Needed: 400 floor plates a year for the rear half of an indoor cart's welded frame, closing the underside of an IP52 electronics compartment and tying two girders whose inner faces are ±219.65 mm from centre. Measured back from the drive axle, the gearboxes reach 43 mm and pass the plate from below at assembly, the end wall's inner face is at 572.65 mm, and the girders have slots for 24 mm tabs at 110 and 480. On the plate stand two 4.76 mm tray runners at ±130 mm, each with 24 mm tabs at 385 and 505, and two posts with 9 mm spigots at (531, ±156), together carrying about 2 kg of electronics; a thin cover under the motors is screwed on from below with M4 screws at (78, ±190).

The plate has to close, locate and tie, while its 2 kg load hardly matters. I use 4.76 mm S235, laser-cut flat. It takes M4 threads directly, nearly seven turns, so the cover under the motors needs no nuts.

The front edge lies 62 mm behind the drive axle, 19 mm clear of the gearboxes, which rise past it at assembly. From there the plate runs in one piece to the end wall.

Side tabs drop into the girders and set the floor's height. Slots for the runners and 9.2 mm holes for the post spigots fix the tray supports without a jig. The welds fill these slots and holes, so the compartment stays closed underneath.

The lower edges are drawn sharp and must be broken by 0.4 mm after cutting, since hands meet them when the cart is serviced from below. Powder coating follows welding.

The part in OpenSCAD (millimetres):

```openscad
// Rear floor.

$fn = 96;

RIB_T = 4.76;
WEB_T = 6.35;
HALF_L = 652;
STEP = 26;
FACE_X = HALF_L - STEP;
HATCH_DEPTH = 47;
WALL_X = FACE_X - HATCH_DEPTH;
INSIDE_X = WALL_X - WEB_T;
WEB_Y = 226;
BAY_Y = WEB_Y - WEB_T;
TAB = 5;
TAB_L = 24;
TAB_PLAY = 0.2;
FLOOR_TABS_X = [110, 480];
MOTOR_GAP = 62;
BELLY_SCREWS = [[78, 190], [78, -190]];
TRAY_X = 447;
RUNNER_Y = 130;
RUNNER_TABS_X = [385, 505];
TRAY_SCREWS = [[84, 156], [84, -156]];
SIDES = [1, -1];

// Round holes, to be cut from a profile.
module holes(d, points) {
    for (p = points) translate(p) circle(d = d);
}

// Locating tabs, each centred on an edge.
module tabs(length, width, points) {
    for (p = points) translate(p) square([length, width], center = true);
}

// Slots for tabs, to be cut from a profile.
module slots(length, width, points) {
    for (p = points) translate(p) square([length + TAB_PLAY, width + TAB_PLAY], center = true);
}

module plate() {
    linear_extrude(RIB_T)
        difference() {
            union() {
                translate([MOTOR_GAP, -BAY_Y]) square([INSIDE_X - MOTOR_GAP, 2 * BAY_Y]);
                tabs(TAB_L, 2 * TAB, [for (x = FLOOR_TABS_X, s = SIDES) [x, s * BAY_Y]]);
            }
            slots(TAB_L, RIB_T, [for (x = RUNNER_TABS_X, s = SIDES) [x, s * RUNNER_Y]]);
            holes(4, BELLY_SCREWS);
            translate([TRAY_X, 0]) holes(9.2, TRAY_SCREWS);
        }
}

plate();
```
